Inside a robot's wrist, a small bevel pinion runs on two ball bearings, 25 × 37 × 7 mm, in a 37 mm bore. This piece keeps their outer rings apart, nominally 56 mm from face to face, and its length decides how deep the pinion meshes with its mate. The fitter must be able to correct that at assembly. The 25 mm shaft turns inside it and must not touch. The gear pushes about 350 N along the axis, and an M6 set screw bears on the piece from outside, 25 mm behind its front end. It runs in grease; 400 a year.

Length is the one dimension that matters here, so I want a plain ring that a fitter can face off in a lathe in a minute. Taking 0.1 mm off moves the pinion by 0.1 mm, away from its mate. Facing can't bring it closer, and a ring of the nominal 56 mm would have nothing to spare: two bearings that are each 0.12 mm narrow, as their tolerance allows, already call for 56.24 mm. So the ring is made 56.5 mm long, and the fitter faces each one down to suit, at its front end. That can take the whole 0.5 mm chamfer, so he breaks the edges again.

The outside is 36.96 mm, a sliding fit in the 37 mm bore. The inside is 31 mm, which clears the shaft by 3 mm all round and keeps the ends on the outer rings only. The 3 mm wall gives the set screw something solid to press on. With 320 mm² of section, 350 N is about 1 MPa, so strength decides nothing. C45, turned and left unhardened, stays easy to face.

The model, in FreeCAD:

```python
"""Nose spacer. Z runs along the shaft toward the pinion's teeth; the front end lies at -41 once it is faced to 56 mm, and the rear end at -97."""

import FreeCAD as App
import Part
from FreeCAD import Vector

LEAD_IN = 0.5
PLAY = 0.04  # comes off a spigot
NOSE_BEARINGS = (-41, -104)
FACING_STOCK = 0.5  # on the front end, for the fitter to take off

start = NOSE_BEARINGS[1] + 7
end = NOSE_BEARINGS[0] + FACING_STOCK  # faced to length to set the bevel pinion's mesh
outside = Part.makeCylinder((37 - PLAY) / 2, end - start, Vector(0, 0, start))
inside = Part.makeCylinder(31 / 2, end - start, Vector(0, 0, start))
nose_spacer = outside.cut(inside)

rims = [e for e in nose_spacer.Edges if isinstance(e.Curve, Part.Circle)]
result = nose_spacer.makeChamfer(LEAD_IN, rims)
Part.show(result)
```
